New radiators travel with open hose necks, and dirt that gets in ends up in the engine. A cover is needed that a packer pushes on by hand and a fitter removes without tools. From the neck's open end, the outside is 55 mm in diameter, swells to a bead of 58.5 between 3.5 and 6 mm, and falls to 56 at 7 mm; the neck then runs on plain to a shoulder at 44.5. On one side the ground can be as near as 34.5 mm to the neck's axis, while the opposite side is free for 60 mm. It is used once, and 40,000 a year are needed.

A part that is used once has to be cheap, and soft enough to snap on. It is injection-moulded in LDPE, about 1.2 thick, from a sprue in the middle of its floor.

The cup is 14 deep, so it passes the whole bead. Behind the bead a ring stands in to a diameter of 57.5, a catch of 0.5 a side. A light catch of 0.15 wouldn't surely hold the cap in transport. In a load 30 K warmer the LDPE ring opens by about 0.35 mm in diameter and the nylon bead grows by only 0.1, so 0.25 of the light catch's 0.3 would be gone, and a moulding tolerance of about 0.3 could take the rest. Of the 1.0 that the ring has now, the two leave 0.45. It stretches by 2% at most over the bead and off the mould's core, which LDPE bears easily, so the cap still peels off the neck and the mould needs no slides. Beyond the catch the mouth widens to 59, which leads it over the bead.

A brim of 65 diameter stiffens the mouth and stays 2 mm inside the nearest ground. On the free side a tab 20 wide reaches 18 mm past the brim, for the fitter to pull. Pulling at one edge lifts the catch off a little at a time.

The part in OpenSCAD (millimetres):

```openscad
// Cap. A shipping cap that snaps over a neck's bead; its floor lies on the neck's end at z = 0.

$fn = 180;

NECK_BEAD = 58.5;
BEAD_L = 7;
EDGE_R = 3;
CAP_WALL = 1.2;
CAP_DEPTH = 14;
CAP_BRIM = 65;
CAP_CATCH = 0.5;  // a catch behind the bead that still holds in a warm load
PULL_W = 20;      // a tab to peel the cap off by
PULL_L = 18;
DRAFT = 1;

r = NECK_BEAD / 2;
catch = r - CAP_CATCH;
mouth = r + CAP_DEPTH * tan(DRAFT);

inside = [
    [0, 0],
    [catch - 0.1, 0],
    [r + 0.03, BEAD_L / 2],
    [r + 0.08, BEAD_L - 1],
    [catch, BEAD_L - 0.35],
    [catch, BEAD_L + 0.3],
    [r + 0.15, BEAD_L + 2],
    [mouth, CAP_DEPTH]
];

// the floor's outer edge is rounded by CAP_WALL, tangent to the drafted wall
round_x = r + CAP_WALL + CAP_WALL * tan(DRAFT) - CAP_WALL / cos(DRAFT);
round_steps = 24;

outside = concat(
    [
        [CAP_BRIM / 2, CAP_DEPTH],
        [CAP_BRIM / 2, CAP_DEPTH - CAP_WALL],
        [mouth + CAP_WALL, CAP_DEPTH - CAP_WALL]
    ],
    [
        for (i = [0 : round_steps])
            let (a = -DRAFT - (90 - DRAFT) * i / round_steps)
            [round_x + CAP_WALL * cos(a), CAP_WALL * sin(a)]
    ],
    [[0, -CAP_WALL]]
);

module cap() {
    rotate_extrude()
        polygon(concat(inside, outside));
}

module pull() {
    translate([0, 0, CAP_DEPTH - CAP_WALL])
        linear_extrude(CAP_WALL)
            difference() {
                translate([0, -CAP_BRIM / 2])
                    offset(r = 2 * EDGE_R)
                        square([PULL_W - 4 * EDGE_R, 2 * PULL_L - 4 * EDGE_R], center = true);
                circle(mouth + CAP_WALL / 2);  // the tab's root ends within the wall
            }
}

union() {
    cap();
    pull();
}
```
